- Fills the gap between a flanged ball bearing and the clamp or crank beside it on a 10 mm hinge shaft.
- Two of the three locate the driven shaft, in gaps 3.1 mm wide, and 0.2 mm of end play should remain there in all. The third has a gap of 3.6 mm.
- On the bearing's side, the inner ring is 13.8 across. Just outside it begin the shield and the fixed outer ring, up to 25 across and level with the inner ring. The washer may touch only the inner ring.
- Clamp, crank and inner ring all turn together with the shaft.
- Axial load: at most the weight of the door and its swinging frame, 7 N.
- Runs dry in clean-room air.
- Three go into each door, 360 a year.

Both neighbours turn with the shaft, so this washer hardly rubs and carries only 7 N. Acetal is strong enough for that, runs dry and turns quickly from bar.

What matters is where it touches. A raised land 13.4 across bears on the 13.8 inner ring and stays off everything outside it. Beyond the land the face steps back 0.5, so the rest of the washer clears the shield and the outer ring. The land's area is about 59 mm², so 7 N presses with only 0.12 MPa.

The thickness of 3.0 leaves 0.1 in each of the two narrow gaps, which makes the 0.2 of end play. A bore of 10.2 lets it slide over the shaft. The outside is 23. It is turned with the land outward, parted off, and then faced in soft jaws to bring the back true and the thickness to size.

The part in CadQuery (millimetres):

```python
"""Thrust washer. Its narrow land bears on the bearing's inner ring alone."""

import cadquery as cq

BORE_D = 10
THRUST_D, THRUST_T = 23, 3
THRUST_LAND_D, THRUST_LAND, THRUST_PLAY = 13.4, 0.5, 0.2

bore = (BORE_D + THRUST_PLAY) / 2
washer = (
    cq.Workplane("XY")
    .circle(THRUST_D / 2)
    .circle(bore)
    .extrude(THRUST_T - THRUST_LAND)
    .union(
        cq.Workplane("XY")
        .circle(THRUST_LAND_D / 2)
        .circle(bore)
        .extrude(THRUST_T)
    )
)

result = washer
```
